On top of a vacuum robot's turning shaft sits this housing for two belt drives, which carries both arms at 1e-6 mbar and through 80 °C bakes. From the shaft's end face, the 68 mm shaft head has six M5 threads on a 55 mm circle and a bearing flush in its 42 mm bore, whose outer ring (34 mm inside) must be kept in while a 30 mm shaft turns through; two fixed shafts with 36 mm feet seat at x ±65, z 10, each with four M3 screws from below on a 27 mm circle, under 51 mm pulleys; a 204 mm cover seats at z 38 with a 194 mm bore 3 mm deep and M5 screws at (±70, ±52). A 52 mm clamp ring turns down to z 9.5, M3 wire holders stand at (±6.5, 30) and (±59, 28), a fixed collar ends at z −5 with the lift down and at z −2.5 when the lift drops to its hard stop, torque and tilting moment reach 50 and 40 N m, and 150 are needed yearly.

The part is a bowl: a floor that bolts to the shaft and a wall that carries the cover. It is turned from 6061-T6, and the room for the pulleys and the shaft seats are milled. Solid stock has no cast pores to trap gas.

A 68 mm recess, 2 mm deep, centres it on the shaft head and leaves 3 mm above the fixed collar, and 0.5 mm at the lift's hard stop. The 38 mm bore covers the bearing's outer ring but clears the 30 mm shaft by 4 mm. The tilting moment loads the worst M5 screw with 4 × 40 / (6 × 0.055) = 0.48 kN. Their heads are sunk 7 mm, with 4 mm of floor under them, and a shallow well leaves the clamp ring 0.5 mm.

Lobes 57 mm wide give the pulleys 3 mm all round. At the neck, 200 mm across, 6.5 mm of wall remain outside them. A lip 193.9 mm across centres the cover. The outside steps from 212 to 200 and 208 mm.

CAD program (CadQuery, mm):

```python
"""Stepped column. z = 0 is its underside, 2 below the shaft's end face.

STEP_Z, TURN_SHAFT_Z and TURRET_FLOOR are heights in the robot, where that end face lies at 526.
"""

import math
import cadquery as cq

SHOULDER_X = 65
WIRE_CLIP = dict(name="Wire clip", width=6, thick=0.4, bend=0.3, reach=5, m=3, screw=4)  # ETFE P-clip, for vacuum
SPINDLE_BUNDLE = 3
ARM_BUNDLE = 2
WIRE_POST, WIRE_POST_Y, FLOOR_CLIP_Y = dict(m=3, length=50, stud=6, flats=5.5, deep=6), 30, 28  # in the turret
TURN_SEAL = (68, 84)
TURN_SHAFT_Z = (292, 526)
TURN_SHAFT_CIRCLE = 55
STEP_D, NECK_D, BEAD_D, STEP_Z = 212, 200, 208, (524, 564)
STEP_ROUND, NECK_BLEND, BEAD_ROUND = 10, 6, 3
TURRET_D = 204
TURRET_FLOOR, TURRET_ROOM, TURRET_LOBE, TURRET_PILOT = 537, 160, 57, (194, 3)
TURRET_SCREWS = (140, 104)  # under the shoulders
WELL_D, WELL_SINK = 56, 7
STEM_FOOT = (36, 6)
STEM_CIRCLE = 27
CLEARANCE = {1.6: 1.8, 2: 2.4, 3: 3.4, 4: 4.5, 5: 5.5, 6: 6.6}
COARSE = {1.6: 0.35, 2: 0.4, 3: 0.5, 4: 0.7, 5: 0.8, 6: 1, 10: 1.5}
COUNTERBORE = {2: 4.2, 3: 5.8, 4: 7.5, 5: 9.5, 6: 11}
SINK = {3: 4.5, 4: 4.4, 5: 6, 6: 6.5}  # the usual depth of a counterbore


def circle(d, count, start=0):
    return [(d / 2 * math.cos(a), d / 2 * math.sin(a)) for a in (math.radians(start + 360 * k / count) for k in range(count))]


def corners(x, y):
    return [(u * x / 2, v * y / 2) for u in (-1, 1) for v in (-1, 1)]


def about(centre, points):
    return [(centre[0] + x, centre[1] + y) for x, y in points]


def above(z):
    """A workplane that looks up, at height z."""
    return cq.Workplane("XY", origin=(0, 0, z))


def turned(profile, zero=0):
    """Revolves (diameter, height) about z; a third size is the radius of that corner. The height zero becomes z = 0."""
    points = [(d / 2, z - zero) for d, z, *_ in profile]
    section = cq.Sketch().polygon(points + points[:1])
    for d, z, r in (corner for corner in profile if len(corner) > 2):
        section = section.vertices(cq.selectors.NearestToPointSelector((d / 2, z - zero, 0))).fillet(r).reset()
    return cq.Workplane("XZ").placeSketch(section).revolve(360, (0, 0, 0), (0, 1, 0))


def span(width, middle=0):
    return (middle - width / 2, middle + width / 2)


def tap(mouths, z, m, depth):
    """Cutters for blind threads; the core hole runs two pitches further."""
    core, end = m - COARSE[m], -depth - 2 * COARSE[m]
    hole = turned([(0, 0), (m, 0), (m, -depth), (core, -depth), (core, end), (0, end - 0.3 * core)]).val()
    return above(z).pushPoints(mouths).eachpoint(lambda at: hole.moved(at), True)


TURN_SHAFT_SCREWS = circle(TURN_SHAFT_CIRCLE, 6, 30)


def clip_arm(d, size=WIRE_CLIP):
    """From a P-clip's screw to the middle of its bundle."""
    return d / 2 + size["reach"]


STEM_SCREWS = circle(STEM_CIRCLE, 4, 45)
SHOULDERS = circle(2 * SHOULDER_X, 2)
WIRE_POSTS = [(x, WIRE_POST_Y) for x in span(2 * clip_arm(SPINDLE_BUNDLE))]
FLOOR_CLIPS = [(side * (SHOULDER_X - clip_arm(ARM_BUNDLE)), FLOOR_CLIP_Y) for side in (-1, 1)]


def turret_room(z0, z1):
    room = above(z0).circle(TURRET_ROOM / 2).extrude(z1 - z0)
    lobes = above(z0).slot2D(2 * SHOULDER_X + TURRET_LOBE, TURRET_LOBE).extrude(z1 - z0)
    return room.union(lobes)


z0, top = STEP_Z
pilot, lip = TURRET_PILOT[0] - 0.1, top + TURRET_PILOT[1] - 0.2
floor = TURRET_FLOOR - z0

column = turned([(38, TURN_SHAFT_Z[1]), (TURN_SEAL[0], TURN_SHAFT_Z[1]), (TURN_SEAL[0], z0), (STEP_D - 2, z0), (STEP_D, z0 + 1),
                 (STEP_D, z0 + 13, STEP_ROUND), (NECK_D, z0 + 21, NECK_BLEND), (NECK_D, top - 12), (BEAD_D, top - 12, BEAD_ROUND), (BEAD_D, top - 4, STEP_ROUND),
                 (TURRET_D, top), (pilot, top), (pilot, lip), (38, lip)], z0)
column = column.cut(turret_room(floor, lip - z0))
column = column.cut(above(floor).circle(WELL_D / 2).extrude(5 - WELL_SINK))
column = (
    column.copyWorkplane(above(floor))
    .pushPoints(TURN_SHAFT_SCREWS)
    .cboreHole(CLEARANCE[5], COUNTERBORE[5], WELL_SINK, floor)
)

# the feet of the stems, screwed from below
column = column.cut(above(floor).pushPoints(SHOULDERS).circle(STEM_FOOT[0] / 2).extrude(-1))
column = (
    column.copyWorkplane(cq.Workplane("XY").workplane(invert=True))
    .pushPoints([point for shoulder in SHOULDERS for point in about(shoulder, STEM_SCREWS)])
    .cboreHole(CLEARANCE[3], COUNTERBORE[3], SINK[3], floor)
)

column = column.cut(tap(corners(*TURRET_SCREWS), lip - z0, 5, 13))
column = column.cut(tap(WIRE_POSTS + FLOOR_CLIPS, floor, 3, WIRE_POST["stud"] + 1))

result = column
```
